Connect a fuse to a contactor, 172 A continuously, past two other phases on the same line. The fuse's M10 terminal is at x = 0 and the contactor's M8 terminal at x = 272 mm, with both faces in one plane. The second phase's strap occupies x = 52 to 239 mm; between x = 84 and 207 it rises to 55 mm above the plane. The third phase lies lower, inside it. Bare parts need 8 mm of air. The contactor's housing begins 15 mm to one side of the line, and a screen stands 130 mm above the plane. In a short circuit the fuses let through 20 kA peak. Three per cabinet, 1800 a year.

A cable would need two lugs and could whip in a fault, so I use a rigid copper strap, laser cut, bent four times into a bridge and tinned. At 23 x 5 mm it carries 172 / 115 = 1.5 A/mm2 and stays 3.5 mm off the contactor's housing.

The bridge's underside is 75 mm above the terminals, 20 mm over the second phase. The legs stand 23 mm in from each bolt. That leaves the spring washers on flat copper and keeps a little over 8 mm to the second phase's end at the contactor.

At 20 kA in both, with 25 mm between centres, the straps repel with 2 x 10⁻⁷ x 20,000² / 0.025 = 3200 N/m, about 370 N over the stretch they share. I estimate 110 to 150 MPa in the bridge, still to be tested, so the copper must not be annealed. The holes are 11 and 9 mm.

CAD program (CadQuery, mm):

```python
"""Contactor link L1."""

import cadquery as cq

LINK_W, LINK_T, LINK_END, LINK_KNEE = 23, 5, 11.5, 23  # 150 MPa at the fuses' cut-off of 20 kA
LINK_RISE = (0, 50, 75)  # height of the bridge's underside over the terminals, by the number of phases it crosses
FUSE_X = (-172, -108, -44)
LARGE_CONTACTOR = dict(size=(120, 145, 135), pole=45, at=(55,), screws=[(x, y) for x in (-52, 52) for y in (-45, 45)])
CLEAR = {2.9: 3.2, 3.9: 4.5, 4: 4.5, 4.8: 5.5, 5: 5.5, 5.5: 6, 6: 6.6, 8: 9, 10: 11, 12: 13.5}


def link(span, rise, far_bolt):
    """Copper strap from x = 0 to span that bridges the joints of the phases between its ends."""
    near, far = LINK_KNEE - LINK_T / 2, LINK_KNEE + LINK_T / 2
    under = [(far, 0), (far, rise), (span - far, rise), (span - far, 0)] if rise else []
    over = [
        (span - near, LINK_T),
        (span - near, rise + LINK_T),
        (near, rise + LINK_T),
        (near, LINK_T),
    ] if rise else []
    outline = [
        (-LINK_END, 0),
        *under,
        (span + LINK_END, 0),
        (span + LINK_END, LINK_T),
        *over,
        (-LINK_END, LINK_T),
    ]
    strap = cq.Workplane("XZ").polyline(outline).close().extrude(LINK_W / 2, both=True)
    if rise:
        # inside of the bends, then outside
        strap = strap.edges("|Y exc (<Z or >Z or <X or >X)").fillet(LINK_T)
        strap = strap.edges("(|Y and (<Z or >Z)) exc (<X or >X)").fillet(2 * LINK_T)
    return (
        strap.copyWorkplane(cq.Workplane("XY"))
        .pushPoints([(0, 0)])
        .circle(CLEAR[10] / 2)
        .cutBlind(LINK_T)
        .pushPoints([(span, 0)])
        .circle(CLEAR[far_bolt] / 2)
        .cutBlind(LINK_T)
    )


phase = 0

pole = LARGE_CONTACTOR["at"][0] + (1 - phase) * LARGE_CONTACTOR["pole"]

result = link(pole - FUSE_X[phase], LINK_RISE[2 - phase], 8)
```
